Design the shell of the return drum for a flat belt conveyor. It turns freely at about 45 rpm. One per machine, 60 a year.

The drum's axis is the datum. The belt is 230 mm wide and 1.5 mm thick, and must stay centred without side guides. From the drum it should run level onto a bed whose surface lies 22.66 mm above the axis. The drum's holders stand 240 mm apart, inside face to inside face. Into each end of the shell goes a journal with a plug 38.06 mm in diameter and 15 mm long, which must hold without turning.

The frame's rails end 33 mm from the axis, and to slacken the belt the drum moves 10 mm toward them. If the drum ever seizes, the drive can pull with nearly 1 kN at its rim. The cell is dry and indoors.

The bed sets the radius: 22.7 mm brings the belt on level. It also clears the rails by 0.3 mm when the drum is moved fully in, so there is no room for a larger one. At 236 mm long the drum leaves 2 mm to each holder.

To centre the belt it is crowned. The middle 116 mm is cylindrical, and the last 60 mm at each end falls 0.3 mm in radius.

I turn it from steel tube and zinc plate it. The bore is 36 mm, opened at both ends to 38 mm for 15 mm, with a lead-in. The journals' plugs are 0.06 mm larger, a press fit, and stop on the shoulder. About 3.5 mm of wall remains round them.

Strength is no issue. The drive's 1 kN is the difference between the belt's two strands, and the drum bears both. With 1 kN in the slack strand and 2 kN in the tight one, 3 kN spread over its length, the shell bends with 3000·236/8 = 88,500 N mm, about 16 MPa.

CAD program (build123d, mm):

```python
"""Tail drum."""

import math
from build123d import *

UP = (0, 0, 1)
BOTH = (-1, 1)
LEAD_IN = 0.4
DRUM_R, DRUM_LONG, DRUM_BORE, DRUM_SEAT, DRUM_SEAT_DEEP, CROWN, CROWN_LONG = 22.7, 236, 36, 38, 15, 0.3, 60
DRUM = [(DRUM_R - CROWN, -DRUM_LONG / 2), (DRUM_R, CROWN_LONG - DRUM_LONG / 2), (DRUM_R, DRUM_LONG / 2 - CROWN_LONG), (DRUM_R - CROWN, DRUM_LONG / 2)]


def outline(points):
    """A sketch through corners (x, y) or (x, y, radius)."""
    with BuildSketch() as shape:
        Polygon(*[p[:2] for p in points], align=None)
        for radius in sorted({p[2] for p in points if len(p) > 2}):
            spots = [p[:2] for p in points if p[2:] == (radius,)]
            fillet([v for v in shape.vertices() if any(math.dist((v.X, v.Y), s) < 1e-4 for s in spots)], radius)
    return shape.sketch


def rod(d, start, end, at=(0, 0, 0), along=UP, mode=Mode.ADD):
    with Locations(Plane(at, z_dir=along).offset((start + end) / 2)):
        Cylinder(d / 2, abs(end - start), mode=mode)


def bore(d, start, end, at=(0, 0, 0), along=UP):
    rod(d, start, end, at, along, Mode.SUBTRACT)


def countersink(d, at, along, deep):
    with Locations(Plane(at, z_dir=along).offset(deep / 2)):
        Cone(d / 2, d / 2 - deep, deep, mode=Mode.SUBTRACT)


def seat(d, deep, at, along):
    """A fitting bore with its lead-in."""
    bore(d, 0, deep, at, along)
    countersink(d + 2 * LEAD_IN, at, along, LEAD_IN)


def turned(points, mode=Mode.ADD):
    revolve(Plane.XZ * outline([(0, points[0][1]), *points, (0, points[-1][1])]), Axis.Z, mode=mode)


with BuildPart() as drum:
    turned(DRUM)  # crowned, so that the belt tracks
    bore(DRUM_BORE, -DRUM_LONG / 2, DRUM_LONG / 2)
    for s in BOTH:
        seat(DRUM_SEAT, DRUM_SEAT_DEEP, (0, 0, s * DRUM_LONG / 2), (0, 0, -s))

result = drum.part
```
